To let users add a sensor module later, a robot carries a row of eight contacts, and two identical housings are stacked there to bring the module above the motors. Each housing holds its contacts at 2.54 mm pitch; from the board's surface as datum, a contact is a box 1.2 mm square and 7.5 mm high with a 0.64 mm square tail below, and it takes a 0.64 mm pin from above. Behind the row's middle line, 2.7 mm are free before a motor support begins. The housing is soldered in with its contacts, the upper one plugs into the lower, and ten are needed a year.

What matters is that the pins find their contacts and that the housing survives soldering. PBT is stiff, insulates and stands the heat, and moulding gives the small square pockets; such strips are catalogue parts.

The body is 2.5 mm wide, so its face lies 1.25 mm from the row's middle and leaves 1.45 mm to the motor support. Eight pitches make it 20.32 mm long.

Each contact is pushed in from below, into a pocket 0.02 mm tighter than itself. The pocket ends 1 mm under the top, at 7.5 mm, so the body is 8.5 mm high and the lip stops the contact from being pushed out upward.

Through the lip runs a 0.74 mm square hole with 0.05 mm play round the pin. A 45° funnel, 1.6 mm wide at the top, leads the pin in. Small notches in the sides mark the eight ways.

The part in CadQuery (millimetres):

```python
"""Gyro socket."""

import cadquery as cq

PLUG_PLAY, CONTACT_GRIP = 0.1, 0.02
PITCH = 2.54
PIN = 0.64
STRIP_W = 2.5
STRIP_H = 8.5
STRIP_LIP = 1
CONTACT_W = 1.2
STRIP_SEAM = 0.2
GYRO_WAYS = 8
ways = GYRO_WAYS

strip = (
    cq.Workplane("XY")
    .rect(STRIP_W, ways * PITCH)
    .extrude(STRIP_H)
    .rarray(STRIP_W, PITCH, 2, ways - 1)
    .polygon(4, 2 * STRIP_SEAM)
    .cutBlind(STRIP_H)
    .rarray(PITCH, PITCH, 1, ways)
    .rect(CONTACT_W - CONTACT_GRIP, CONTACT_W - CONTACT_GRIP)
    .cutBlind(STRIP_H - STRIP_LIP)
    .rarray(PITCH, PITCH, 1, ways)
    .rect(PIN + PLUG_PLAY, PIN + PLUG_PLAY)
    .cutBlind(STRIP_H)
    .faces(">Z")
    .workplane(origin=(0, 0, STRIP_H))
    .rarray(PITCH, PITCH, 1, ways)
    .rect(1.6, 1.6)
    .cutBlind(-0.6, taper=45)  # leads the pins in
)

result = strip
```
